- Body of a 100 kN press drive: takes the force in tension from rear thread to front screws. 200 a year, oily workshop.
- Datum: rear face and ram axis; 0° toward gearbox, 90° up.
- Rear: retainer M105 x 2, 19 deep; flange 102.44, x 30–50; sleeve 97.6 to x 222, must hang free. Belt case: M8 at radius 61, 45/135/225/315°; 6 mm dowel, 145°.
- Guide bands: bore 95, x 291–918.
- Front block at x 968: spigot 94.97 x 38; M8 at radius 58, 10° either side of each diagonal; 6 mm dowel, 135°.
- 90°: two rails 660 x 18 x 5, 16.1 apart, centred x 583, M6 every 128 at ±20.5; a 16 mm key from inside runs between them, x 315–891, side thrust 3.7 kN. Cover: M3 at ±343.
- 180°: grease opening 56 x 22, x 352, 18 low; M8, x 38.
- 270°: 16 mm hole, x 68; M8 x 1, x 272; M10, x 922; M3 at x 50/170/290 (±27.5), 104/176 (±18).
- Motor 63 from axis at 0°.

One piece has to be tension member, bearing seat and guide, so I make it from thick C45 tube: turned outside, bored from both ends, then milled to 115 mm square with the corners left on a 140 mm circle. The corners hold the end screws, and the flat side stays 5.5 mm clear of the motor.

The bore steps down from the rear: thread, 102.5 seat with its shoulder at 50 mm, a 98 mm room that leaves the sleeve 0.2 mm all round, then 95 mm, honed for the bands. Thread, seats and the rear half of the guide bore are cut together, so they run true. The thinnest section, at the thread relief, still carries 100 kN at under 30 MPa.

On top, the rails lie in a recess 5 mm deep and 52.1 wide. Its walls back them against the 3.7 kN, so the M6 screws only hold them down. A 20 mm slot lets the slide key through. Two shallow scallops, 160 mm long, are cut into opposite corners near the front.

The part in build123d (millimetres):

```python
"""Housing, built along Z from its rear face: the brief's x is Z here, with X toward the gearbox (0°) and Y up (90°)."""

import math
from build123d import *

PITCH = {3: 0.5, 4: 0.7, 5: 0.8, 6: 1.0, 8: 1.25, 10: 1.5, 12: 1.75}
CORE = {3: 2.5, 4: 3.3, 5: 4.2, 6: 5.0, 8: 6.8, 10: 8.5, 12: 10.2}
POINT = 0.3  # height of a 118 degree drill point, in diameters
MOUTH = 0.3  # chamfer on tapped and reamed holes
LEAD_IN = 0.8  # chamfer on seats, spigots and bores
EASY = 0.1  # clearance in a long or a hardened seat
HOUSING_L, SQUARE, CORNER_D = 968, 115, 140
HALF = SQUARE / 2
BORE_D, ROOM_D, ROOM_L = 95, 98, 224  # honed guide bore, and the room in which the bearing sleeve hangs
SEAT_D, SEAT_L = 102.5, 50  # seat and shoulder for the force ring's flange
RETAINER_M = 105
RETAINER_THREAD_L = 21
RELIEF_W = 4
SCALLOP_X, SCALLOP_L, SCALLOP_DEPTH, SCALLOP_R, SCALLOP_ANGLES = 832, 160, 4, 25, (45, 225)
CLOCK_X = 38
CLOCK_M = 8
CASE_SCREWS = [(61, a) for a in (45, 135, 225, 315)]  # radius and angle
CASE_DOWEL = (61, 145)
BLOCK_SCREWS = [(58, a + s) for a in (45, 135, 225, 315) for s in (-10, 10)]
BLOCK_DOWEL = (58, 135)
END_M, END_TAP, END_DOWEL_D, END_DOWEL_L = 8, 19, 6, 16
BREATHER_X = 922
BREATHER_M = 10
COVER_X = 583
COVER_L = 700
ROW = 20.5
STATION = 128
RAIL_SCREWS = [STATION * (k - 2.5) for k in range(6)]
COVER_ENDS = [(s * (COVER_L / 2 - 7), 0) for s in (-1, 1)]
COVER_WINDOWS = [(u, s * ROW) for u in RAIL_SCREWS for s in (-1, 1)]
RAIL_W = 18
RAIL_T = 5
RAIL_GAP = 16
RAIL_M = 6
COVER_M = 3
COVER_TAP = 5
RAIL_EDGE = (RAIL_GAP + EASY) / 2
RECESS_L, RECESS_W, RECESS_R = 672, 2 * (RAIL_EDGE + RAIL_W), 5.5
SLOT_X, SLOT_L, SLOT_W = 603, 600, 20
CAP_X = 352
CAP_DROP = 18
PORT_L = 56
PORT_W = 22
PORT_R = 6
RING_X = 30
WAIST_FROM = SEAT_L - RING_X
WAIST_TO = 56
WAIST_MID = (WAIST_FROM + WAIST_TO) / 2
BOX_X = 170
BOX_L = 260
BOX_W = 64
BOX_WALL = 9
BOX_SCREWS = [(u * (BOX_L / 2 - 10), s * (BOX_W - BOX_WALL) / 2) for u in (-1, 0, 1) for s in (-1, 1)]
BOX_M, BOX_TAP = 3, 6
LEAD_X = RING_X + WAIST_MID
LEAD_D = 16
SWITCH_X = 272
SWITCH_M = 8
BOARD_U = -30
BOARD_L = 80
BOARD_W = 44
BOARD_SCREWS = [(a * (BOARD_L / 2 - 4), b * (BOARD_W / 2 - 4)) for a in (-1, 1) for b in (-1, 1)]
BOARD_POSTS = [(BOARD_U + u, v) for u, v in BOARD_SCREWS]


def polar(radius, angle):
    return radius * math.cos(math.radians(angle)), radius * math.sin(math.radians(angle))


def spots(pattern):
    return [polar(*p) for p in pattern]


def contour(start, *steps, way=1):
    """Corners (r, z) of a stepped round. A step: diameter, the z it runs to, chamfers at its start and end."""
    points, z = [], start
    for d, to, first, last in ((*step, 0, 0)[:4] for step in steps):
        r = d / 2
        points += [(r - way * first, z), (r, z + first)] if first else [(r, z)]
        points += [(r, to - last), (r - way * last, to)] if last else [(r, to)]
        z = to
    return [p for p, q in zip(points, [None, *points]) if p != q]


def bore(start, *steps):
    return contour(start, *steps, way=-1)


def section(outside, inside=None):
    """Half section of a turned piece, to be revolved about Z."""
    inside = inside or [(0, outside[0][1]), (0, outside[-1][1])]
    return Plane.XZ * Face(Wire.make_polygon([*outside, *reversed(inside)]))


def radial(angle, radius, z):
    """A place on a round piece that looks outward, with its X along the axis."""
    return Location(Plane((*polar(radius, angle), z), x_dir=(0, 0, 1), z_dir=(*polar(1, angle), 0)))


class Drilled(BasePartObject):
    """A hole down from each place, in steps of (diameter, depth), with a chamfered mouth and the drill's point."""

    def __init__(self, *steps, mouth=0.0, point=True):
        corners = bore(0, (*steps[0], mouth), *steps[1:])
        tip = steps[-1][1] + point * POINT * steps[-1][0]
        outline = [(0, 0, 0), *[(r, 0, -z) for r, z in corners], (0, 0, -tip)]
        super().__init__(Solid.revolve(Face(Wire.make_polygon(outline)), 360, Axis.Z), mode=Mode.SUBTRACT)


def core_depth(size, depth):
    return depth + 2 * PITCH[size]


class Tapped(Drilled):
    def __init__(self, size, depth):
        super().__init__((size, depth), (CORE[size], core_depth(size, depth)), mouth=MOUTH)


class Through(Drilled):
    def __init__(self, d, depth, mouth=0.0):
        super().__init__((d, depth), mouth=mouth, point=False)


def square_section(width, corner_d):
    with BuildSketch(mode=Mode.PRIVATE) as shape:
        Rectangle(width, width)
        Circle(corner_d / 2, mode=Mode.INTERSECT)
    return shape.sketch


HOUSING_BORE = bore(0, (RETAINER_M, RETAINER_THREAD_L, 0.5), (RETAINER_M + 0.5, RETAINER_THREAD_L + RELIEF_W),
                    (SEAT_D, SEAT_L, 0.2), (ROOM_D, ROOM_L, 0.5), (BORE_D, HOUSING_L, LEAD_IN, LEAD_IN))
SCALLOP_FLAT = SCALLOP_L - 2 * math.sqrt(SCALLOP_R**2 - (SCALLOP_R - SCALLOP_DEPTH) ** 2)

with BuildPart() as housing:
    revolve(section(contour(0, (CORNER_D, HOUSING_L)), HOUSING_BORE), Axis.Z)
    extrude(square_section(SQUARE, 2 * CORNER_D), amount=HOUSING_L, mode=Mode.INTERSECT)
    for angle in SCALLOP_ANGLES:
        middle = (*polar(CORNER_D / 2 - SCALLOP_DEPTH + SCALLOP_R, angle), SCALLOP_X)
        with BuildSketch(Plane(middle, x_dir=(0, 0, 1), z_dir=(*polar(1, angle + 90), 0))):
            SlotCenterToCenter(SCALLOP_FLAT, 2 * SCALLOP_R)
        extrude(amount=HALF, both=True, mode=Mode.SUBTRACT)
    # top: the rails' recess and the slot for the slide key
    top = Plane(radial(90, HALF, COVER_X))
    with BuildSketch(top):
        RectangleRounded(RECESS_L, RECESS_W, RECESS_R)
    extrude(amount=-RAIL_T, mode=Mode.SUBTRACT)
    with BuildSketch(Plane(radial(90, HALF, SLOT_X))):
        SlotOverall(SLOT_L, SLOT_W)
    extrude(amount=-HALF / 2, mode=Mode.SUBTRACT)
    with Locations(top.offset(-RAIL_T)), Locations(*COVER_WINDOWS):
        Through(RAIL_M, HALF / 2, MOUTH)
    with Locations(top), Locations(*COVER_ENDS):
        Tapped(COVER_M, COVER_TAP)
    # near side: the grease port and the screw that clocks the force ring
    with BuildSketch(Plane(radial(180, HALF, CAP_X))), Locations((0, -CAP_DROP)):
        RectangleRounded(PORT_L, PORT_W, PORT_R)
    extrude(amount=-HALF / 2, mode=Mode.SUBTRACT)
    chamfer(housing.edges(Select.LAST).filter_by_position(Axis.X, -HALF - 0.1, -HALF + 0.1), LEAD_IN)
    with Locations(radial(180, HALF, CLOCK_X)):
        Through(CLOCK_M, HALF / 2, MOUTH)
    # underside: sensor lead, home switch, breather, and the screws of the board and its cover
    with Locations(radial(270, HALF, LEAD_X)):
        Through(LEAD_D, HALF / 2, MOUTH)
    with Locations(radial(270, HALF, SWITCH_X)):
        Through(SWITCH_M, HALF / 2, MOUTH)
    with Locations(radial(270, HALF, BREATHER_X)):
        Through(BREATHER_M, HALF / 2, MOUTH)
    with Locations(radial(270, HALF, BOX_X)), Locations(*BOX_SCREWS, *BOARD_POSTS):
        Tapped(BOX_M, BOX_TAP)
    # ends
    for screws, dowel, z, turn in ((CASE_SCREWS, CASE_DOWEL, 0, 180), (BLOCK_SCREWS, BLOCK_DOWEL, HOUSING_L, 0)):
        with Locations(*[Location((*p, z), (turn, 0, 0)) for p in spots(screws)]):
            Tapped(END_M, END_TAP)
        with Locations(Location((*polar(*dowel), z), (turn, 0, 0))):
            Drilled((END_DOWEL_D, END_DOWEL_L / 2 + 0.5), mouth=MOUTH)

result = housing.part
```
